A status lamp sits under a circuit board, and its light has to reach the underside of a window robot, where it shows through the pane. Heights count from the glass. The board's lower face is at 27 mm; the underside is at 3 mm. A straight 3 mm hole leads from there up to the flat top of a 6 mm post at 9 mm. Higher up, on the same axis, a cover from 18.8 to 20.3 mm has a 3.5 mm hole. Damp exhaust air flows between post and cover, and the underside is under 2.8 kPa of suction, so the hole must end up airtight. Nothing but its own weight loads the piece. Make 50,000 a year.

Clear PC, moulded in a polished tool, carries the light in one straight rod and survives handling at this slenderness.

The rod runs from 3 mm, flush with the underside, to 25.5 mm, which leaves 1.5 mm for the lamp under the board. In the 3 mm hole it is at most 2.9 mm thick, with a small chamfer at the end to find its way in.

A collar 4.9 mm across and 1.2 mm thick rests on the post at 9 mm. It sets the height and gives a ring of flat surface for adhesive. Laid dry it would leak, so a closed bead of light-curing adhesive made for polycarbonate goes under it, which holds the rod and seals the hole against the suction. The parting lies under this collar, and the gate is on its rim, away from the light's path. Above it the rod tapers from 3.1 to 2.7 mm for release, and passes the cover's hole with 0.3 mm to spare all round. Below the collar a straight rod would drag in the tool for 5.5 mm, so that length tapers too, from 2.9 mm under the collar to 2.8 mm at the chamfer, about 0.5° a side.

CAD program (build123d, mm):

```python
"""Light pipe."""

from build123d import *

BELLY_Z = 3
LAMP_D = 3
LAMP_SEAT_Z = 9
MAIN_Z = 27


def turned(profile, places=((0, 0),), mode=Mode.ADD):
    """Revolves a profile of (radius, height) about the upright through each place."""
    with BuildPart(mode=Mode.PRIVATE) as feature:
        with BuildSketch(Plane.XZ):
            Polygon(*profile, align=None)
        revolve(axis=Axis.Z)
    with Locations(*places):
        add(feature.part, mode=mode)


r, top = LAMP_D / 2 - 0.05, MAIN_Z - 1.5
with BuildPart() as pipe:
    turned([(0, BELLY_Z), (r - 0.3, BELLY_Z), (r - 0.05, BELLY_Z + 0.5), (r, LAMP_SEAT_Z), (r + 1, LAMP_SEAT_Z), (r + 1, LAMP_SEAT_Z + 1.2), (r + 0.1, LAMP_SEAT_Z + 1.2), (r - 0.1, top), (0, top)])

result = pipe.part
```
